Needed: the foot plates of a welded riser that lifts a robot arm above its carriage. Four of them stand on the diagonals round the arm's upright axis. Distances are from that axis, along a diagonal.

- The carriage plate offers each foot a milled seat from 284 to 451 mm, 192 mm wide.
- In it are two M20 threads, 39 mm deep, at 385 mm and 45 mm to each side. The screws are M20 × 80, with heads 30 mm across.
- Riser uprights stand on the foot: one across it from 310 to 330 mm, and a 20 mm rib outward from there along the middle.
- The screws' key comes straight down from above.
- The arm's main bearing allows a tilting moment of 24 kN m; the feet must take that.
- All four undersides must lie in one plane.
- Volume: 600 a year.

At worst, two opposite feet share the tilting moment: 24 / 0.77 = 31 kN on a foot, or about 16 kN on each of its screws. That is light work for a solid plate, so I saw the foot from S355 flat bar, 155 by 180 mm. This leaves 6 mm all round in the milled seat.

It is 45 mm thick when finished, so an M20 × 80 screw reaches 35 mm into the 39 mm thread. The two 22 mm holes stand 45 mm off the middle. Their screw heads clear the rib by 20 mm, and the key comes down freely.

Welding will tilt the feet. The bar is therefore left 5 mm thicker underneath, and the undersides of all four are milled in one setting on the welded riser. The holes are drilled from that face in the same setting.

The part in OpenSCAD (millimetres):

```openscad
// Riser foot.

$fn = 96;

eps = 0.01;

CLEAR_20 = 22;

BOLT_PAIR = [[385, -45], [385, 45]];
PLATE_Z = [336, 376];
SKIM = 1;  // depth of the milled seats in the rolled plate
RISER_Z = [PLATE_Z[1] - SKIM, 420];  // foot pads
RISER_PAD = [290, 445, -90, 90];

module rectangle(x0, x1, y0, y1) {
    translate([x0, y0])
        square([x1 - x0, y1 - y0]);
}

module riser_foot() {
    height = RISER_Z[1] - RISER_Z[0];

    difference() {
        translate([0, 0, RISER_Z[0]])
            linear_extrude(height)
                rectangle(RISER_PAD[0], RISER_PAD[1], RISER_PAD[2], RISER_PAD[3]);

        for (p = BOLT_PAIR)
            translate([p[0], p[1], RISER_Z[0] - eps])
                cylinder(d = CLEAR_20, h = height + 2 * eps);
    }
}

riser_foot();
```
